At each end of a helicopter's tail drive a pair of bevel gears turns the drive through 90°. One case design must serve both ends, so 400 a year.

Datum: the point where the two shafts cross. Call one shaft's line upright.

- Gears: 29.1 mm over the tips, packed with grease.
- Tube: it comes in from one side, 34.77 mm outside at its end, and stops 22 mm from the datum. Two M4 screws hold it, on one line across the tube, level, 41 mm from the datum.
- Lower bearing: 8 x 16 x 5, its lower face 20 mm below the datum. At the tail the upright shaft, 8 mm thick, runs on down through the case's floor to the rotor.
- Cap: it seats 21 mm above the datum, with a 30.97 mm spigot 3 mm deep and four M3 screws on a 31 mm square. It carries the upper bearing.

The drive passes 0.6 N m at 5,860 rpm. The tail rotor pushes up to 28 N. Expect dust and rinsing.

Gears need both bores square and meeting at one point, and at this volume a casting would still need all that machining. I mill the case from a 6061 block of 73 x 42 x 42 mm and anodise it.

From the top come a 31 mm register for the cap, a 30.4 mm gear chamber with about 0.6 mm around the teeth, and a 15.99 mm seat for the lower bearing. All lie on one axis and are cut from one side, as is the 13 mm hole in the floor that lets the rotor's shaft out. Four M3 threads, 8 mm deep, take the cap.

From the tube's side comes a 34.8 mm socket, 30 mm deep, which holds the tube straight and stops it 22 mm from the datum. The wall there is 3.6 mm at its thinnest. A 30 mm bore behind it lets the second gear through. One 4.5 mm hole across the socket takes both tube screws.

The far corners are rounded to 6 mm.

The part in build123d (millimetres):

```python
"""Gear case."""

from collections import namedtuple
from build123d import *

TUBE_SEAT = 34.8
CASE, CASE_NOSE, CASE_BOLTS = 21, 52, 31  # half the gear case; apex to its mouth; cap screws
TUBE_END = 22
TUBE_SCREW = 41
X = Vector(1, 0, 0)
Y = Vector(0, 1, 0)
Z = Vector(0, 0, 1)
SIDES = (-1, 1)  # the two signs of a symmetrical pair
PITCHES = {2.5: 0.45, 3: 0.5, 4: 0.7, 5: 0.8, 6: 1, 8: 1.25, 10: 1.5, 36: 2}
LEAD_IN = 0.4  # chamfer at the mouth of each seat
TIGHT = 0.01  # a bearing's housing is bored M7, so much under its outer ring
Bore = namedtuple("Bore", "kind at along d depth through")


def put(at, z=Z, x=None):
    """A place whose z and x axes point the given ways."""
    return Location(Plane(origin=at, x_dir=x, z_dir=z))


def square(a, b):
    return [(i * a / 2, j * b / 2) for i in SIDES for j in SIDES]


def drilled(at, along, d, depth):
    return Bore("drill", Vector(at), Vector(along), d, depth, True)


def tapped(at, along, d, depth, through=False):
    return Bore("tap", Vector(at), Vector(along), d, depth, through)


def recess(at, along, d, depth):
    return Bore("recess", Vector(at), Vector(along), d, depth, False)


def seat(at, along, d, depth, through=False):
    return Bore("seat", Vector(at), Vector(along), d, depth, through)


def sink(bores):
    """Cuts a table of holes into the piece being built; a blind thread is drilled three pitches deeper."""
    cutters = []
    for b in bores:
        r, mouth = b.d / 2, (b.d / 2 if b.through and b.kind != "seat" else 0.01)
        edge = [(r, -min(mouth, 0.5)), (r, b.depth), (0, b.depth)]
        if b.kind == "seat":
            edge[:1] = [(r + LEAD_IN + mouth, -mouth), (r, LEAD_IN)]
        if b.kind == "tap" and not b.through:
            core, deep = round(b.d - PITCHES[b.d] + 0.01, 1) / 2, b.depth + 3 * PITCHES[b.d]
            edge[2:] = [(core, b.depth), (core, deep), (0, deep + 0.6 * core)]
        if b.kind == "ream" and not b.through:
            edge[2:] = [(0, b.depth + 0.6 * r)]
        section = Face(Wire.make_polygon([(u, 0, v) for u, v in [(0, edge[0][1]), *edge]]))
        cutters.append(put(b.at, b.along) * Solid.revolve(section, 360, Axis.Z))
    if cutters:
        add(cutters, mode=Mode.SUBTRACT)


def rounded(points, radius):
    """A closed outline with every corner rounded."""
    if sum(a[0] * b[1] - a[1] * b[0] for a, b in zip(points, points[1:] + points[:1])) < 0:
        points = points[::-1]
    with BuildSketch() as outline:
        Polygon(*points, align=None)
        if radius:
            fillet(outline.vertices(), radius)
    return outline.sketch


def tube_socket(along, across):
    """Socket for the tube's turned end, room for the gear behind it, and two holes for the screws that pin the tube."""
    mouth = along * CASE_NOSE
    return [seat(mouth, -along, TUBE_SEAT, CASE_NOSE - TUBE_END), recess(mouth, -along, 30, CASE_NOSE - 1),
            drilled(along * TUBE_SCREW + across * CASE, -across, 4.5, 2 * CASE)]


GEAR_CASE_HOLES = [seat((0, 0, CASE), -Z, 31, 4), recess((0, 0, CASE), -Z, 30.4, CASE + 15.2), seat((0, 0, -15.2), -Z, 16 - TIGHT, 4.8), drilled((0, 0, -20), -Z, 13, 1),  # bearing 688
                   *[tapped((x, y, CASE), -Z, 3, 8) for x, y in square(CASE_BOLTS, CASE_BOLTS)], *tube_socket(-X, Y)]

with BuildPart() as case:
    with BuildSketch() as plan:
        add(rounded([(-CASE_NOSE, -CASE), (CASE, -CASE), (CASE, CASE), (-CASE_NOSE, CASE)], 0))
        fillet(plan.vertices().group_by(Axis.X)[-1], 6)
    extrude(amount=CASE, both=True)
    sink(GEAR_CASE_HOLES)

result = case.part
```
